This cover hides the outer flank of the drive that spreads the robot's right arm, and holds the two leads that plug in there.

Origin: the middle of the drive on its axis; x outward, y back, z up. The flank is at x = 22, the case runs from y = -21.5 to 22, and two tapped M2.5 holes sit at z = 14.5, y = -15 and 10. Plugs come out of the flank at y = 17, z = ±6. Their leads turn back and must be held at about x = 32, y = 27.

The cover turns with the drive, up to 120 degrees outward and up. On the body side a fixed flat face stands 30 mm from the axis, and the cover must still clear it at 120 degrees. From that face two fixed cheeks run past the drive's ends to its axis, reaching 17 mm above and below it; their inner faces lie at y = -22 and 23, and the cover must swing clear of both. Below z = -27 the arm's own cover turns. It bears only its own weight, the leads and knocks. 100 a year, painted.

The fixed face shapes the top. At 120 degrees the cover's upper side comes round to it, so I slope that side from z = 20.5 at the flank to 14 at the outer wall. It then lies almost parallel to the face, with 1.2 mm to spare.

The front wall's outer face lies at y = -21.2, which leaves 0.8 mm to the front cheek. At y = -22, level with the cheek, its upper corner would rub there with no gap from about 103 degrees on. The wall's inner face lies back by as much, at y = -19.4, so the wall keeps its full 1.8 mm and still passes the front boss by 0.65 mm.

The rest is a shell with 1.8 mm walls, 10.5 mm deep, closed in front and open below, behind and toward the drive. It ends at z = -26. Two bosses, 2.5 mm high, stand on the flank, and their screws go in through holes in the skin.

A notch 24 mm high in the rear edge lets the plugs out. From its middle a tongue 8 mm wide runs back to y = 32, with a wider head that keeps the ties on, so a lead runs along either edge. Sintered PA12 makes tongue, bosses and shell in one piece without a mould, and takes paint.

CAD program (FreeCAD, mm):

```python
"""Right shoulder cap. Carries the arm cover's line up over the roll module, whose plugs lie sunk in its rear edge.

Here x points to the robot's left, so the cap lies at negative x."""

import FreeCAD as App
import Part
from FreeCAD import Vector

RIGHT = Vector(-1, 0, 0)
FRONT = Vector(0, -1, 0)
CLEAR = {1.6: 1.8, 2.5: 2.9, 2.9: 3.4, 3: 3.4}  # ISO 273 medium
SINK = {1.6: 3.5, 2.5: 5.2, 2.9: 6.6, 3: 6.2}  # counterbores
SOCKET_PITCH, SOCKET_GAP = 2.5, 4.6  # two Molex Nano-Fit sockets side by side: from pin to pin, and from one's last pin to the other's first

# The arm module, its output face toward the front
ARM_HALF = 22
ARM_LENGTH = 44
ARM_MOUNT = 14.5  # side holes, from the middle of each flank
ARM_ROWS = (7, 32)  # side holes, behind the output face
ARM_WAYS = 4  # of each socket
ARM_WINDOW = 2 * ((ARM_WAYS - 1) * SOCKET_PITCH + SOCKET_GAP)

WALL = 1.8
COVER_BOSS_D = 8
SHOULDER_CAP = ((-ARM_HALF, 20.5), (-32.5, 14), (-32.5, -26), (-ARM_HALF, -26))  # seen from the front
SHOULDER_CAP_GAP = 0.8  # from its front wall to the fixed cheek that it swings past


def prism(outline, length, radius):
    """The outline (x, z) drawn from the rear edge toward the front, its second corner rounded."""
    points = [Vector(x, ARM_LENGTH / 2, z) for x, z in outline]
    body = Part.Face(Part.makePolygon(points + points[:1])).extrude(FRONT * length)
    middle = points[1] + FRONT * (length / 2)
    return body.makeFillet(radius, [e for e in body.Edges if e.CenterOfMass.distanceToPoint(middle) < 0.01])


def rounded_box(length, width, height, radius, corner):
    """A box whose edges along x are rounded."""
    box = Part.makeBox(length, width, height, corner)
    return box.makeFillet(radius, [e for e in box.Edges if abs(e.tangentAt(e.FirstParameter).x) > 0.9])


(x0, top), (x1, brow), (_, low), _ = SHOULDER_CAP
room = ((x0, top - WALL - 0.3), (x1 + WALL, brow - 1), (x1 + WALL, low), (x0, low))
rear = ARM_LENGTH / 2

cap = prism(SHOULDER_CAP, ARM_LENGTH - SHOULDER_CAP_GAP, 7)
cap = cap.cut(prism(room, ARM_LENGTH - SHOULDER_CAP_GAP - WALL, 7 - WALL))

# notch for the leads
cap = cap.cut(rounded_box(50, 18, ARM_WINDOW, 3, Vector(-50, rear - 9, -ARM_WINDOW / 2)))

# both leads are tied to this tongue
tongue = Part.makeBox(WALL, 20, 8, Vector(x1, rear - 10, -4))
tongue_end = rounded_box(WALL, 2, 10, 0.8, Vector(x1, rear + 8, -5))

screws = [Vector(-ARM_HALF, row - ARM_LENGTH / 2, ARM_MOUNT) for row in ARM_ROWS]
grip = 2.5
bosses = [Part.makeCylinder((COVER_BOSS_D - 0.5) / 2, grip, p, RIGHT) for p in screws]
cap = cap.multiFuse([tongue, tongue_end] + bosses).removeSplitter()

for p in screws:
    cap = cap.cut(Part.makeCylinder(CLEAR[2.5] / 2, grip, p, RIGHT))
    cap = cap.cut(Part.makeCylinder(SINK[2.5] / 2, 10, p + RIGHT * grip, RIGHT))

result = cap.removeSplitter()
Part.show(result)
```
